The front of each foot of a rolling toy robot rests on one free roller, while rubber-tyred wheels drive from the heel.

- The roller turns on a fixed 2 mm steel pin, 6 mm above the floor. The pin is the datum.
- Posts hold the pin on both sides, 10.8 mm apart.
- It shows through an opening in the sole 13.2 mm long and 10.8 mm wide. The sole is 2 mm above the floor.
- Travel is 0.175 m/s. When the robot turns on the spot, the toe is dragged sideways and must not resist much.
- It carries about 1 N, or 6 N if the robot tips onto one toe, and drops from 850 mm.
- Floors carry lint and hair, and nobody will oil it.
- Make 200,000 a year.

Turning on the spot drags this roller sideways, so it should slide as readily as it rolls. That rules out a rubber tread. Hard acetal slides on the floor and also runs dry on the steel pin.

The pin's height fixes the diameter at 12 mm. The tread tapers from 12 mm at the middle to 11.4 mm at its ends, so it touches on a narrow band, and the same taper lets both mould halves draw.

A solid roller would sink and warp, so it has a 1.6 mm web between a hub and a thin rim. The hub is 10 mm long, which leaves 0.4 mm to each post, and the rim is 0.3 mm shorter at each end so that only the hub can rub. The bore is 2.2 mm at the middle and 2.3 mm at its ends, loose enough to turn with some lint in it.

CAD program (CadQuery, mm):

```python
"""Toe roller."""

import cadquery as cq

ROLLER_D = 12
ROLLER_WIDTH = 10

r, half = ROLLER_D / 2, ROLLER_WIDTH / 2
right = [(1.1, 0), (1.15, half), (2.4, half), (2.5, 0.8), (r - 1.6, 0.8), (r - 1.5, half - 0.3), (r - 0.3, half - 0.3), (r, 0)]
roller = (
    cq.Workplane("XZ")
    .polyline([*right, *((x, -v) for x, v in right[::-1] if v)])
    .close()
    .revolve(360, (0, 0), (0, 1))
)

result = roller
```
